This is the hull of a sewer crawler, 300 a year, gas-filled and used under 10 m of water; heights are from the ground, and x and y from its centre. On each side it carries three wheel shafts at y = 0 and ±150 mm and two 10 mm idler pins at y = ±75, all 110 mm high: the shafts' inner bearings (32 × 9 mm) end at x = 49, five gears of 78 mm outside diameter run from x = 51 to 59, and a cover closes each side at x = 60. Two 42 mm motors lie lengthwise at x = ±11 on brackets whose feet are 130 mm high, four M3 standoffs stand at that height too, at x = ±39.5 and y = ±75, and hold the main board at 142, a sealed deck closes the top at 158, a guard screws to the nose wall at y = −184 (two M5, x = ±16, 107.5 high), the tail takes an M20 socket at x = 20, an M8 fill valve at x = −7 and an M8 relief plug at x = −25, all 108 high, and an M12 eye 142 high that pulls 2,900 N straight back, and nothing may hang below 40 mm.

Everything here depends on gears meshing and joints staying tight, so I mill the hull from one 6061 block, 414 × 120 × 96 mm, and bore each side's seats in one set-up. A casting could leak through its pores.

The gear rooms open to the sides with a radius of 40.5 mm, 1.5 more than the gears. The motor room opens upward. Below the ledges its wall grows to 13 mm at the bearings, enough for a 9 mm bearing seat with a 4 mm shoulder behind it; above them 5 mm is left, and the step is the ledge for the brackets.

The floor is 3.5 mm thick. Over the 88 mm where the room is widest, 0.1 MPa of water gives 0.5 × 0.1 × 88² / 3.5² = 32 MPa.

The eye's boss stands 17 mm out from the tail, so a thread 23.3 mm deep stays blind and needs no seal. O-ring grooves run round both gear rooms and the deck opening. The underside is 62 mm above the ground.

The model, in CadQuery:

```python
"""Body."""

import math
import cadquery as cq

PITCH = {2: 0.4, 2.5: 0.45, 3: 0.5, 4: 0.7, 5: 0.8, 6: 1, 8: 1.25, 12: 1.75}
LEAD_IN = 0.5
SLIDE = 0.01  # play of the ring whose load stands still, H7 or g6: it goes in by hand, so that no bearing is pressed through its balls
PIN_PRESS = 0.02  # taken off the hole of an m6 pin
GROOVE = {2: (2.6, 1.5), 1.5: (2.1, 1.15)}  # O-ring cord: width and depth of its groove
AXLE_Z = 110
WHEELBASE = 300
AXLES = (-WHEELBASE / 2, 0, WHEELBASE / 2)
IDLERS = (-WHEELBASE / 4, WHEELBASE / 4)
BODY_X, BODY_Y, BODY_H = 60, 207, 48  # half width, half length over the horns, half height
BODY_TOP = AXLE_Z + BODY_H
HORN_CHAMFER, HORN_ROOT_X, HORN_TIP_X = 21, 42, 48
NOSE_Y = 184  # end walls; the tail repeats the nose
BELLY_Z, TUNNEL_X, BELLY_CHAMFER = 82, 45, 10
ROOM_X, ROOM_Y, ROOM_R = 44, 170, 12  # motor room
FLOOR_Z, LEDGE_Z, PILLAR_X, BAY_Y = 85.5, 130, 36, (85, 130)
GEAR_ROOM_X, GEAR_ROOM_R = 49, 40.5
WALL_POCKETS, WALL_POCKET_X = [(20, 66, 91, 117, 8.5), (170, 181, 91, 129, 5.2)], 39.5  # behind the gears, between and beyond the seats
COVER_SCREWS = [(s * y, t * z) for y, z in ((37.5, 37), (112.5, 37), (186, 35)) for s in (-1, 1) for t in (-1, 1)]
TETHER_SOCKET, BODY_VALVE, BODY_PLUG = (20, 108), (-7, 108), (-25, 108)  # on the tail
ANCHOR_Z, ANCHOR_BOSS = 142, (16, 17)  # half width and height of the boss under the tether's eye
AXLE_D = 15
AXLE_BEARING = (AXLE_D, 32, 9)  # 6002
INNER_BEARING_X = GEAR_ROOM_X - AXLE_BEARING[2]
IDLER_BEARING_X, IDLER_PAD_D, IDLER_PIN = 52, 14, (10, 24)
BRACKET_Y = 24
BRACKET_L = 40
BRACKET_SCREWS = [(s * 40, t * (BRACKET_Y + y)) for s in (-1, 1) for y in (5, BRACKET_L - 5) for t in (-1, 1)]
BRACKET_PINS = [(s * 40, t * (BRACKET_Y + BRACKET_L / 2)) for s in (-1, 1) for t in (-1, 1)]
BRACKET_PIN = (4, 12)
CORNER_SCREWS = [(s * 49, t * 177) for s in (-1, 1) for t in (-1, 1)]
SIDE_SCREWS = [(s * 54.5, -123.5) for s in (-1, 1)]
STRIP_SCREWS = [(s * 54.5, -48.5) for s in (-1, 1)]
FLANGE_SCREWS = [(s * 54.5, 31) for s in (-1, 1)]
GUARD_SCREWS = [(-16, 107.5), (16, 107.5)]
MAIN_HOLES = [(s * 39.5, y) for s in (-1, 1) for y in IDLERS]


def both(points):
    """A half outline on +x, followed by its mirror image."""
    return [*points, *[(-x, y) for x, y in reversed(points)]]


def level(z):
    return cq.Workplane("XY", origin=(0, 0, z))


def side(s, x):
    """A workplane on the +X or -X side, looking outward, with its origin at axle height."""
    return cq.Workplane(cq.Plane((s * x, 0, AXLE_Z), (0, 1, 0), (s, 0, 0)))


def sink(seat, *points):
    """Round tools at the points of `seat`, from half their section as (radius, z)."""
    tool = cq.Workplane("XZ").polyline(points).close().revolve(360, (0, 0, 0), (0, 1, 0)).val()
    return seat.eachpoint(lambda spot: tool.moved(spot), True)


def point_of(d):
    return d / 2 / math.tan(math.radians(70))


def drilled(seat, d, depth):
    return sink(seat, (0, 0), (d / 2, 0), (d / 2, -depth), (0, -depth - point_of(d)))


def tapped(seat, m, depth):
    """A blind thread, with the tap drill running on below it."""
    pitch = PITCH[m]
    core, deep = m - pitch, depth + 1.5 * pitch + 0.2
    return sink(seat, (0, 0), (m / 2, 0), (m / 2, -depth), (core / 2, -depth), (core / 2, -deep), (0, -deep - point_of(core)))


def bored(seat, *steps):
    """Flat-bottomed steps (diameter, depth), widest first, with a lead-in at the mouth."""
    points, top = [(0, 0), (steps[0][0] / 2 + LEAD_IN, 0)], -LEAD_IN
    for d, depth in steps:
        points += [(d / 2, top), (d / 2, -depth)]
        top = -depth
    return sink(seat, *points, (0, top))


def gear_room(seat, more=0, blend=8):
    """The outline of the five gears' room, grown by `more`."""
    r = GEAR_ROOM_R + more
    centres = sorted(AXLES + IDLERS)
    half = WHEELBASE / 8
    rise = math.sqrt((r + blend) ** 2 - half**2)  # height of the blends' centres
    x, y = half * r / (r + blend), rise * r / (r + blend)  # where a blend meets its circle
    room = seat.moveTo(centres[0] + x, y)
    for s in (1, -1):
        for c in centres[1:]:
            room = room.threePointArc((s * (c - half), s * (rise - blend)), (s * (c - x), s * y))
            if c < centres[-1]:
                room = room.threePointArc((s * c, s * r), (s * (c + x), s * y))
            else:
                room = room.threePointArc((s * (c + r), 0), (s * (c - x), -s * y))
    return room.close()


groove_half, groove_depth = GROOVE[2][0] / 2, GROOVE[2][1]

body = (
    cq.Workplane("XY")
    .box(2 * BODY_X, 2 * BODY_Y, 2 * BODY_H)
    .edges("|X")
    .chamfer(HORN_CHAMFER)
    .translate((0, 0, AXLE_Z))
)
body = body.cut(cq.Workplane("XY").box(2 * TUNNEL_X, 2 * BODY_Y, BELLY_Z, centered=(True, True, False)))

recess = (
    cq.Workplane("XY")
    .polyline(both([(HORN_ROOT_X, NOSE_Y), (HORN_TIP_X, BODY_Y), (HORN_TIP_X, BODY_Y + 1)]))
    .close()
    .extrude(BODY_TOP)
    .edges("|Z and <Y")
    .fillet(6.5)
)
reach = BODY_Y - NOSE_Y
ramp = (
    cq.Workplane("YZ")
    .polyline([(NOSE_Y - BELLY_CHAMFER, BELLY_Z), (BODY_Y, BELLY_Z + BELLY_CHAMFER + reach), (BODY_Y, BELLY_Z)])
    .close()
    .extrude(TUNNEL_X, both=True)
)
for tool in (recess, ramp):
    body = body.cut(tool).cut(tool.mirror("XZ"))

half, high = ANCHOR_BOSS
boss = (
    level(ANCHOR_Z - half)
    .polyline(both([(half + 7, NOSE_Y - 1), (half + 7, NOSE_Y), (half, NOSE_Y), (half, NOSE_Y + high)]))
    .close()
    .extrude(BODY_TOP - ANCHOR_Z + half)
    .edges(cq.selectors.BoxSelector((-half - 1, NOSE_Y - 0.5, 0), (half + 1, NOSE_Y + 0.5, BODY_TOP + 1)))
    .fillet(6.5)
)
body = body.union(boss)

# motor room, with pillars behind the bearings and pins
body = body.cut(level(LEDGE_Z).rect(2 * ROOM_X, 2 * ROOM_Y).extrude(BODY_TOP - LEDGE_Z).edges("|Z").fillet(ROOM_R))
body = body.cut(level(FLOOR_Z).rect(2 * PILLAR_X, 2 * ROOM_Y).extrude(LEDGE_Z - FLOOR_Z).edges("|Z").fillet(8.5))
for end in (-1, 1):
    bay = (
        level(FLOOR_Z)
        .center(0, end * sum(BAY_Y) / 2)
        .rect(2 * ROOM_X, BAY_Y[1] - BAY_Y[0])
        .extrude(LEDGE_Z - FLOOR_Z)
        .edges("|Z")
        .fillet(8.5)
    )
    body = body.cut(bay)

deck_groove, deck_island = (
    level(BODY_TOP - groove_depth)
    .rect(2 * (ROOM_X + 3.5 + grow), 2 * (ROOM_Y + 3.5 + grow))
    .extrude(groove_depth)
    .edges("|Z")
    .fillet(ROOM_R + 3.5 + grow)
    for grow in (groove_half, -groove_half)
)
body = body.cut(deck_groove.cut(deck_island))

for s in (1, -1):
    body = body.cut(gear_room(side(s, GEAR_ROOM_X)).extrude(BODY_X - GEAR_ROOM_X))
    groove = gear_room(side(s, BODY_X), 3 + groove_half, 8 - groove_half).extrude(-groove_depth)
    island = gear_room(side(s, BODY_X), 3 - groove_half, 8 + groove_half).extrude(-groove_depth)
    body = body.cut(groove.cut(island))
    for near, far, low, top, r in WALL_POCKETS:
        pocket = cq.Workplane("XY").box(GEAR_ROOM_X - WALL_POCKET_X, far - near, top - low).edges("|X").fillet(r)
        for end in (-1, 1):
            body = body.cut(pocket.translate((s * (GEAR_ROOM_X + WALL_POCKET_X) / 2, end * (near + far) / 2, (low + top) / 2)))
    idlers, axles = ([(y, 0) for y in ys] for ys in (IDLERS, AXLES))
    body = body.union(side(s, GEAR_ROOM_X).pushPoints(idlers).circle(IDLER_PAD_D / 2).extrude(IDLER_BEARING_X - GEAR_ROOM_X))
    body = body.cut(bored(side(s, IDLER_BEARING_X).pushPoints(idlers), (IDLER_PIN[0] - PIN_PRESS, IDLER_BEARING_X - INNER_BEARING_X)))
    body = body.cut(
        bored(side(s, GEAR_ROOM_X).pushPoints(axles), (AXLE_BEARING[1] + SLIDE, AXLE_BEARING[2]), (27, GEAR_ROOM_X - PILLAR_X))
    )
    body = body.cut(tapped(side(s, BODY_X).pushPoints(COVER_SCREWS), 4, 9.2))

body = body.cut(tapped(level(BODY_TOP).pushPoints(CORNER_SCREWS + SIDE_SCREWS + STRIP_SCREWS), 4, 9.2))
body = body.cut(tapped(level(BODY_TOP).pushPoints(FLANGE_SCREWS), 4, 11.2))
body = body.cut(tapped(level(LEDGE_Z).pushPoints(BRACKET_SCREWS), 4, 9.2))
body = body.cut(drilled(level(LEDGE_Z).pushPoints(BRACKET_PINS), BRACKET_PIN[0] - PIN_PRESS, 8))
body = body.cut(tapped(level(LEDGE_Z).pushPoints(MAIN_HOLES), 3, 7))
body = body.cut(tapped(cq.Workplane("XZ", origin=(0, -NOSE_Y, 0)).pushPoints(GUARD_SCREWS), 5, 9.2))
# blind, so that the eye needs no seal
body = body.cut(tapped(cq.Workplane("ZX", origin=(0, NOSE_Y + high, ANCHOR_Z)).pushPoints([(0, 0)]), 12, 23.3))
for m, spot in ((20, TETHER_SOCKET), (8, BODY_VALVE), (8, BODY_PLUG)):
    body = body.cut(cq.Workplane("XZ", origin=(0, NOSE_Y, 0)).pushPoints([spot]).circle(m / 2).extrude(NOSE_Y - ROOM_Y + 1))

result = body
```
